This link joins a palletizing robot's elbow to its wrist pivot, 645 mm away. Depths are from the robot's middle plane, positive toward the lower arm, whose back is at +39.

- Elbow: a reducer flange, 133 mm, seats at +16, with a 113 mm spigot 18 mm long and sixteen M5 on a 123 mm circle. From behind, a 140 mm motor adapter centres on the spigot's last 6 mm; an 80 mm square motor follows.
- Wrist: two taper roller bearings, 47 mm outside, in a hub from -26 to +38.
- A stop block, foot 42 × 38 mm, sits 103 mm below the elbow axis. An overrun loads it with 48 kN at 100 mm radius.
- Wrist and load weigh 20.5 kg.
- Motor leads and air tubes must run protected from elbow to wrist, and be reachable.
- A valve box sits on top, on four M5 screws. Its conduit enters the link by a grommet in a 28 mm hole, and an air tube leaves by an M14 × 1 fitting near the wrist.
- An M8 × 1 limit switch in the wrist's hub, 33 mm from the pivot toward the elbow, faces the wrist.
- A 6 mm setting pin fixes the elbow's zero, 78 mm from its axis. The motor adapter's grease plug, at -13, is reached from the side away from the wrist.
- 300 a year, for a dusty press shop.

An overrun sets the strength: 48 kN × 0.1 m = 4.8 kN m at the elbow, falling toward the wrist. A hollow box suits that, and its inside is the cable duct. Walls are 6 mm. Halfway, the section is 91 × 67 mm outside and sees about 2.4 kN m, or roughly 65 MPa. The height tapers with the moment, from 164 mm at the elbow to about 74 mm at the wrist.

Such a shape with its hubs, at 300 a year, is a cored sand casting in A356, with 2° of draft from a parting at -8. It is heat-treated to T6 before it is machined: the stop block's key, flat for 32 mm between its rounded corners, presses on it with 48 kN / (9 × 32 mm) = 167 MPa, too much for the alloy as cast. Two windows in the far side help to hold the core, and later give access to the leads under covers.

The reducer's wall is 12 mm, which leaves 6 mm of spigot for the adapter. Reducer seat and stop-block pad are milled to one plane, and the block's foot is keyed 9 mm deep. The wrist's bearing seat is one straight bore with two circlip grooves.

CAD program (build123d, mm):

```python
"""Forearm."""

import math
from bisect import bisect
from functools import cache
from itertools import accumulate
from types import SimpleNamespace as Sizes
from build123d import *

def polar(r, angle, centre=(0, 0)):
    return (centre[0] + r * math.cos(math.radians(angle)), centre[1] + r * math.sin(math.radians(angle)))


def bolt_circle(d, count, start=0, centre=(0, 0)):
    return [polar(d / 2, start + 360 * k / count, centre) for k in range(count)]


def grid(xs, ys):
    return [(x, y) for x in xs for y in ys]


def rounded_box(x0, y0, x1, y1, r):
    return [(x0 + r, y0 + r, r), (x1 - r, y0 + r, r), (x1 - r, y1 - r, r), (x0 + r, y1 - r, r)]


ARM_ANGLE = 75
FOREARM_L, FOREARM_RISE = 645, 7
PITCH = {3: 0.5, 4: 0.7, 5: 0.8, 6: 1, 8: 1.25, 10: 1.5, 12: 1.75, 14: 2}
CLEAR = {3: 3.4, 4: 4.5, 5: 5.5, 6: 6.6, 8: 9, 10: 11, 14: 15.5}
DRILL_POINT, RUN_OUT = 140, 3  # a tap drill goes three pitches past the thread
LEAD_IN = 0.5
REGISTER_PLAY = 0.12
CUP_PRESS = 0.03
DOWEL_D = 6
DOWEL_PRESS = 0.01
DOWEL_TIGHT = DOWEL_D - DOWEL_PRESS
ZERO_D, ZERO_DEPTH = 6, 8  # across each axis two H7 holes are in line at its zero, and take a setting pin
DRAFT = 2
STOCK = 2.5
HUB_WEB = 10
EDGE_BREAK = 0.5  # cut edges that a hand meets are chamfered on the mill or brushed round, and small pieces are tumbled
LARGE = Sizes(flange=190, flange_t=24, case=160, spigot=20, nose=44, output=128, length=52, wall=14, pcd=175, screw=8, screw_l=65, keeper_l=35, keeper_room=18, out_pcd=84, out_screw=14, out_depth=24,
              dowel=polar(54, 330), port=polar(54, 150), adapter=200, adapter_port=0, sleeve=35, seal=52, pinion=18, o_ring=142, ratio=121)
SMALL = Sizes(flange=133, flange_t=20, case=113, spigot=18, nose=36, output=94, length=44, wall=12, pcd=123, screw=5, screw_l=60, keeper_l=25, keeper_room=12, out_pcd=62, out_screw=10, out_depth=20,
              dowel=polar(38, 30), port=(0, 0), adapter=140, adapter_port=180, sleeve=30, seal=47, pinion=15, o_ring=100, ratio=81)
SMALL_SEAT = SMALL.case + REGISTER_PLAY
CASE_SCREWS = 16
SMALL_RECESS = SMALL.adapter + 2
ADAPTER_T = 38
GREASE_PORT_Z = 21
PIPE_ROOM = 16
BLOCK_L = 38
BLOCK_R = 3
BLOCK_OUT = 6
J1_BLOCK_T = 25
BLOCK_FOOT = 42
BLOCK_SUNK = 9
BLOCK_PLAY = 0.3
BLOCK_SCREWS = [(0, -9), (0, 9)]
J2_SEAT = 8
OUTPUT_FACE = J2_SEAT + LARGE.length
ARM_LUG_R = 97
J3_ZERO_R = 78
J3_ZERO_ANGLE = 165
PIVOT_L = 64
TAPER_D = 47
PIVOT_BORE, CIRCLIP_D, CIRCLIP_T, CIRCLIP_GROOVE = TAPER_D - CUP_PRESS, 49.5, 1.75, 1.85
TAPER_W = 15
FIRST_BEARING = 10
SPACER_L, SHIM_T = 5.5, 0.5  # the shim is chosen at assembly, and sets the bearings' preload
SECOND_BEARING = FIRST_BEARING + TAPER_W + SPACER_L + SHIM_T
CIRCLIP_GROOVES = (FIRST_BEARING + TAPER_W + CIRCLIP_T - CIRCLIP_GROOVE, SECOND_BEARING - CIRCLIP_T)
FOREARM_PARTING, FOREARM_WALL, J3_SEAT = -8, 6, OUTPUT_FACE - SMALL.length
FOREARM_ROWS = [(x, y0, y1, z0, z1, 5.5, FOREARM_PARTING) for x, y0, y1, z0, z1 in [
    (-FOREARM_L, -37, 37, -22, 34), (-590, -31, 42, -25, 34), (-520, -26, 47, -28, 32), (-430, -24, 54, -33, 29), (-320, -29, 62, -40, 27),
    (-220, -40, 69, -46, 24), (-140, -54, 75, -51, 17), (-96, -63, 78, -53, 13), (0, -81, 83, -54, 12)]]
ELBOW_R, ELBOW_BACK, ELBOW_CUP_R, TIP_R, TIP_FRONT = 87, -58, 79, 41, 38
J3_STOP_ANGLE, J3_PAD = 267, rounded_box(-42, 70, 42, ARM_LUG_R + BLOCK_OUT + BLOCK_L / 2, 5)  # behind the lower arm
HATCHES = [(-215, 16, -52), (-520, 10, -33)]  # x, y and seat of the two covers on the far side
HATCH_L = 104
HATCH_W = 50
HATCH_WINDOW = (64, 36)
HATCH_SCREWS = grid((-43, 43), (-14, 14))
CABLE_WINDOW = (-104, -70, 26, -49, -22)  # from the hollow into the motor's cup: x0, x1, half height, z0, z1; it opens from z0 + 4 to z1
GROMMET, GROMMET_D, GROMMET_SEAT = (-142, 40), 28, 14.5
OUTLET, OUTLET_SEAT, BULKHEAD_THREAD = (-566, 14), 32, 14
BOX_REAR, BOX_RISE, BOX_TILT = -213, 83, 5
BOX_PADS_X, BOX_SCREWS = (-45, -285), grid((-45, -285), (-6, 18))
LIMIT_R = 33
LIMIT_THREAD = 8
LIMIT_THREAD_L = 16
UP = (Align.CENTER, Align.CENTER, Align.MIN)
FLIP = Rot(180, 0, 0)


def level(z):
    return Plane.XY.offset(z)


def on(points, z):
    """Places for holes or screws that go down from height z."""
    return [Pos(x, y, z) for x, y in points]


def under(points, z):
    """Places for holes or screws that go up from height z."""
    return [Pos(x, y, z) * FLIP for x, y in points]


def moved(points, by):
    return [(by[0] + x, by[1] + y) for x, y in points]


def tangents(circles):
    """The straight from each circle of an outline to the next."""
    runs = []
    for (x0, y0, r0), (x1, y1, r1) in zip(circles, [*circles[1:], circles[0]]):
        out = math.degrees(math.atan2(y1 - y0, x1 - x0) - math.acos((r0 - r1) / math.hypot(x1 - x0, y1 - y0)))
        runs.append((polar(r0, out, (x0, y0)), polar(r1, out, (x1, y1))))
    return runs


def outline(circles, z=0, grow=0):
    runs = tangents([(x, y, r + grow) for x, y, r in circles])
    with BuildSketch(level(z)) as sketch:
        with BuildLine():
            for (start, end), (onward, _) in zip(runs, [*runs[1:], runs[0]]):
                straight = Line(start, end)
                if math.dist(end, onward) > 1e-6:
                    TangentArc(end, onward, tangent=straight % 1)
        make_face()
    return sketch.sketch


def disc(centre, r):
    return [(*centre, r)]


def pad_rims(piece, *heights):
    """The outlines of the pads and bosses that are milled to these heights."""
    return [edge for face in piece.faces().filter_by(Plane.XY) if round(face.center().Z, 2) in heights for edge in face.outer_wire().edges()]


def hole_mouths(piece, *heights):
    """Where round holes open on the faces at these heights."""
    return [wire.edge() for face in piece.faces().filter_by(Plane.XY) if round(face.center().Z, 2) in heights for wire in face.inner_wires() if len(wire.edges()) == 1]


def drafted(circles, base, top, edge=0, draft=DRAFT):
    """A cast lump or pocket: the outline stands at top, and widens toward base."""
    spread = abs(top - base) * math.tan(math.radians(draft))
    with BuildPart() as lump:
        if len(circles) == 1:
            (x, y, r), = circles
            with Locations(Pos(x, y, base) * (Rot() if top > base else FLIP)):
                Cone(r + spread, r, abs(top - base), align=UP)
        else:
            loft([outline(circles, base, spread), outline(circles, top)], ruled=True)
        if edge:
            fillet(lump.edges().group_by(Axis.Z)[-1 if top > base else 0], edge)
    return lump.part


def parted(circles, back, parting, front, edge=0):
    """A cast lump that is widest on the parting, where it has the outline."""
    with BuildPart() as lump:
        loft([outline(circles, z, -abs(z - parting) * math.tan(math.radians(DRAFT))) for z in (back, parting, front)], ruled=True)
        if edge:
            fillet(lump.edges().group_by(Axis.Z)[0] + lump.edges().group_by(Axis.Z)[-1], edge)
    return lump.part


def barrel(centre, r, back, parting, front, edge=2):
    """A round boss that is widest on the parting."""
    slope = math.tan(math.radians(DRAFT))
    with BuildPart() as boss:
        revolve(half_section((0, back), (r - (parting - back) * slope, back), (r, parting), (r - (front - parting) * slope, front), (0, front)), Axis.Z)
        rings = boss.edges().filter_by(GeomType.CIRCLE).group_by(Axis.Z)
        fillet(rings[0] + rings[-1], edge)
    return Pos(*centre) * boss.part


def blend_on(lump, r):
    """Adds a lump to the casting in hand, with a fillet where they meet."""
    add(lump)
    fillet(edges(Select.NEW), r)


def half_section(*points):
    """The section of a turned piece, as (radius, z); a third number chamfers that corner."""
    with BuildSketch(Plane.XZ) as sketch:
        Polygon(*chamfered(points), align=None)
    return sketch.sketch


def chamfered(points):
    corners = []
    for k, (r, z, *size) in enumerate(points):
        for other in (points[k - 1], points[(k + 1) % len(points)]) if size else ():
            step = size[0] / math.dist((r, z), other[:2])
            corners.append((r + (other[0] - r) * step, z + (other[1] - z) * step))
        corners += [] if size else [(r, z)]
    return corners


def tap_drill(d, pitch=None):
    return round(d - (pitch or PITCH[d]) + 0.01, 1)


def reamer_drill(d):
    return round(d - (0.2 if d < 13 else 0.5), 1)


def point_of(d):
    return d / 2 / math.tan(math.radians(DRILL_POINT / 2))


@cache
def tapped(d, depth):
    """A blind thread below z = 0, with the tap drill's hole under it."""
    core, floor = tap_drill(d) / 2, -depth - RUN_OUT * PITCH[d]
    with BuildPart() as hole:
        revolve(half_section((0, 0), (d / 2, 0), (d / 2, -depth), (core, -depth), (core, floor), (0, floor - point_of(2 * core))), Axis.Z)
    return hole.part


@cache
def bore(d, depth, lead_in=0.0, above=0.0):
    """A flat-bottomed hole below z = 0; the cutter starts above it."""
    with BuildPart() as hole:
        revolve(half_section((0, above), (d / 2 + lead_in, above), *([(d / 2 + lead_in, 0)] if lead_in and above else []), *([(d / 2, -lead_in)] if lead_in else []), (d / 2, -depth), (0, -depth)), Axis.Z)
    return hole.part


@cache
def dowel_hole(depth, d=DOWEL_TIGHT):
    """Reamed to depth, with the drill's hole under it."""
    core = reamer_drill(d) / 2
    with BuildPart() as hole:
        revolve(half_section((0, 0), (d / 2, 0), (d / 2, -depth), (core, -depth), (core, -depth - 1), (0, -depth - 1 - point_of(2 * core))), Axis.Z)
    return hole.part


def on_rim(d, angle, z):
    """The place of a hole that goes in toward the axis."""
    return Rot(0, 0, angle) * Pos(d / 2, 0, z) * Rot(0, 90, 0)


def block_slot(width=BLOCK_FOOT, inner=-BLOCK_L / 2):
    """The seat of a stop block or dog, open at its outer end."""
    half = (width + BLOCK_PLAY) / 2
    with BuildPart() as slot:
        extrude(outline(rounded_box(-half, inner - BLOCK_PLAY / 2, half, inner + 1.5 * BLOCK_L, BLOCK_R)), amount=J1_BLOCK_T)
    return slot.part


def section(x, y0, y1, z0, z1, n, mid, slope):
    """A link's outline across x: y0 to y1 wide at height mid, z0 to z1 high; both halves lean in by slope, the draft."""
    y, half, halves = (y0 + y1) / 2, (y1 - y0) / 2, []
    for high in (z1 - mid, z0 - mid):
        lean = slope * abs(high)
        turns = [k * math.pi / 400 for k in range(401)]
        rise = [abs(math.sin(t)) ** (2 / n) if 0 < k < 400 else 0 for k, t in enumerate(turns)]
        fine = [Vector(x, y + (half - lean * r) * math.copysign(abs(math.cos(t)) ** (2 / n), math.cos(t)), mid + high * r) for t, r in zip(turns, rise)]
        run = [0, *accumulate((b - a).length for a, b in zip(fine, fine[1:]))]
        spots = [(bisect(run, s := run[-1] * k / 12) - 1, s) for k in range(1, 12)]
        points = [fine[0], *(fine[i] + (fine[i + 1] - fine[i]) * ((s - run[i]) / (run[i + 1] - run[i])) for i, s in spots), fine[-1]]
        ways = [Vector(0, -lean, way * high).normalized() * (run[-1] / 12) for way in (1, -1)]
        halves.append(Edge.make_spline(points, ways, parameters=list(range(13)), scale=False))
    return Wire(halves)


def flowing(rows, wall=0):
    """A smooth solid through rows; with a wall, the room inside it."""
    return Solid.make_loft([section(x, y0 + wall, y1 - wall, z0 + wall, z1 - wall, n, mid, math.tan(math.radians(DRAFT))) for x, y0, y1, z0, z1, n, mid in rows])


@cache
def pivot_bore():
    """The seat of both bearings, bored straight through, with a groove for the circlip behind each cup."""
    r = PIVOT_BORE / 2
    grooves = [spot for z in CIRCLIP_GROOVES for spot in ((r, z), (CIRCLIP_D / 2, z), (CIRCLIP_D / 2, z + CIRCLIP_GROOVE), (r, z + CIRCLIP_GROOVE))]
    with BuildPart() as seats:
        revolve(half_section((0, 0), (r + LEAD_IN, 0), (r, LEAD_IN), *grooves, (r, PIVOT_L - LEAD_IN), (r + LEAD_IN, PIVOT_L), (0, PIVOT_L)), Axis.Z)
    return seats.part


def hub_recesses(centre, back, parting, front, r=13.5):
    """A hub is cast hollow from both ends, with a web on the parting."""
    return [drafted(disc(centre, r), face + way * (STOCK + 1), parting + way * HUB_WEB / 2, edge=3, draft=4) for face, way in ((back, -1), (front, 1))]


BOX_FLOOR = Pos(BOX_REAR, BOX_RISE) * Rot(0, 0, BOX_TILT) * Rot(-90, 0, 0)  # the valve box in the forearm's frame
J3_PAD_AT, J3_PAD_BACK = Rot(0, 0, J3_STOP_ANGLE - 90), FOREARM_PARTING - 10
J3_BLOCK = J3_PAD_AT * Pos(0, ARM_LUG_R + BLOCK_OUT, J3_SEAT - BLOCK_SUNK)
FOREARM_ZERO, LIMIT_HOLE = polar(J3_ZERO_R, J3_ZERO_ANGLE + ARM_ANGLE + FOREARM_RISE), (LIMIT_R - FOREARM_L, 0)
CUP_ACCESS = on_rim(2 * ELBOW_R + 4, 0, J3_SEAT - SMALL.wall - ADAPTER_T + GREASE_PORT_Z)  # to the adapter's grease plug


def hatch_outline(x, y, size, r):
    return rounded_box(x - size[0] / 2, y - size[1] / 2, x + size[0] / 2, y + size[1] / 2, r)


@cache
def forearm_casting():
    with BuildPart() as casting:
        add(flowing(FOREARM_ROWS))
        blend_on(barrel((0, 0), ELBOW_R + 1, ELBOW_BACK, FOREARM_PARTING + 0.5, J3_SEAT + STOCK, edge=3), 3)
        blend_on(barrel((-FOREARM_L, 0), TIP_R, TIP_FRONT - PIVOT_L - STOCK, FOREARM_PARTING + 0.5, TIP_FRONT + STOCK), 3)
        with Locations(J3_PAD_AT):
            blend_on(parted(J3_PAD, J3_PAD_BACK, FOREARM_PARTING + 0.5, J3_SEAT + STOCK - 0.5, edge=1.5), 3)
        for x, y, z in HATCHES:
            blend_on(drafted(hatch_outline(x, y, (HATCH_L, HATCH_W), 8), z + 16, z - STOCK, draft=5), 2)
        with Locations(BOX_FLOOR * Rot(90, 0, 0)):
            for x in BOX_PADS_X:
                blend_on(parted(rounded_box(x - 13, -24, x + 13, STOCK, 3), -26, FOREARM_PARTING + 0.5, 14), 3)
        add(hub_recesses((-FOREARM_L, 0), TIP_FRONT - PIVOT_L, FOREARM_PARTING, TIP_FRONT), mode=Mode.SUBTRACT)
        add(drafted(disc((0, 0), SMALL.case / 2 - STOCK - 1), J3_SEAT + STOCK + 1, J3_SEAT - SMALL.wall - STOCK + HUB_WEB, edge=3), mode=Mode.SUBTRACT)
    return casting.part


@cache
def forearm_core():
    """The hollow, the motor's cup and the hatches; the last two reach out as prints."""
    x0, x1, half, z0, z1 = CABLE_WINDOW
    with BuildPart() as core:
        add(flowing(FOREARM_ROWS[1:-1], FOREARM_WALL))
        add(drafted(disc((0, 0), ELBOW_CUP_R - 1), ELBOW_BACK - 30, J3_SEAT - SMALL.wall - STOCK, edge=1, draft=1.5))
        with BuildSketch(Plane.YZ.offset(x0)):
            with Locations((0, (z0 + z1) / 2 + 2)):
                RectangleRounded(2 * half, z1 - z0 - 4, 8)
        extrude(amount=x1 - x0)
        for x, y, z in HATCHES:
            add(drafted(hatch_outline(x, y, HATCH_WINDOW, 12), z + 18, z - 28))
    return core.part


def case_holes(drive):
    return bolt_circle(drive.pcd, CASE_SCREWS, 180 / CASE_SCREWS)


tip = [(-FOREARM_L, 0)]
with BuildPart() as forearm:
    add(forearm_casting())
    add(forearm_core(), mode=Mode.SUBTRACT)
    with Locations((0, 0, J3_SEAT)):
        Cylinder(ARM_LUG_R + 18, 5, align=UP, mode=Mode.SUBTRACT)
        add(bore(SMALL_SEAT, SMALL.wall + 5, LEAD_IN), mode=Mode.SUBTRACT)
        with Locations(*case_holes(SMALL)):
            add(bore(CLEAR[SMALL.screw], SMALL.wall + 5), mode=Mode.SUBTRACT)
    with Locations((0, 0, J3_SEAT - SMALL.wall)):
        add(bore(SMALL_RECESS, 5), mode=Mode.SUBTRACT)
    extrude(J3_PAD_AT * outline(J3_PAD, J3_SEAT, 1), amount=5, mode=Mode.SUBTRACT)
    chamfer(pad_rims(forearm, J3_SEAT), EDGE_BREAK)
    with Locations(J3_BLOCK):
        add(block_slot(), mode=Mode.SUBTRACT)
        with Locations(*BLOCK_SCREWS):
            add(bore(8, 28), mode=Mode.SUBTRACT)
    chamfer(hole_mouths(forearm, J3_PAD_BACK), EDGE_BREAK)
    with Locations((*FOREARM_ZERO, J3_SEAT)):
        add(dowel_hole(ZERO_DEPTH, ZERO_D), mode=Mode.SUBTRACT)
    with Locations(CUP_ACCESS):
        add(bore(PIPE_ROOM, 16), mode=Mode.SUBTRACT)
    with Locations((*LIMIT_HOLE, TIP_FRONT)):
        Hole(LIMIT_THREAD / 2)
        add(bore(CLEAR[LIMIT_THREAD], PIVOT_L - LIMIT_THREAD_L), mode=Mode.SUBTRACT)
    with Locations(OUTLET):  # holds the casting on the mill, and lies under a cover
        Hole(CLEAR[6] / 2)
    with Locations(*on(tip, TIP_FRONT), *under(tip, TIP_FRONT - PIVOT_L)):
        Cylinder(TIP_R + 1, 5, align=UP, mode=Mode.SUBTRACT)
    chamfer(forearm.edges(Select.LAST).filter_by(GeomType.CIRCLE).filter_by(lambda edge: edge.length > math.pi * TIP_R), EDGE_BREAK)
    with Locations(*under(tip, TIP_FRONT)):
        add(pivot_bore(), mode=Mode.SUBTRACT)
    for x, y, z in HATCHES:
        extrude(outline(hatch_outline(x, y, (HATCH_L, HATCH_W), 8), z, 1), amount=-5, mode=Mode.SUBTRACT)
        with Locations(*under(moved(HATCH_SCREWS, (x, y)), z)):
            add(bore(4, 17), mode=Mode.SUBTRACT)
    chamfer(pad_rims(forearm, *(z for _, _, z in HATCHES)), EDGE_BREAK)
    for spot, seat, d in ((GROMMET, GROMMET_SEAT, GROMMET_D), (OUTLET, OUTLET_SEAT, BULKHEAD_THREAD)):
        with Locations((*spot, seat)):
            Cylinder(d / 2 + 4, 8, align=UP, mode=Mode.SUBTRACT)
            add(bore(d, 12), mode=Mode.SUBTRACT)
    with Locations(BOX_FLOOR):
        with Locations(*[(x, 6) for x in BOX_PADS_X]):
            Box(30, 50, 6, align=UP, mode=Mode.SUBTRACT)
        chamfer(forearm.edges(Select.LAST).filter_by(GeomType.HYPERBOLA), EDGE_BREAK)
        with Locations(*BOX_SCREWS):
            add(tapped(5, 10), mode=Mode.SUBTRACT)

result = forearm.part
```
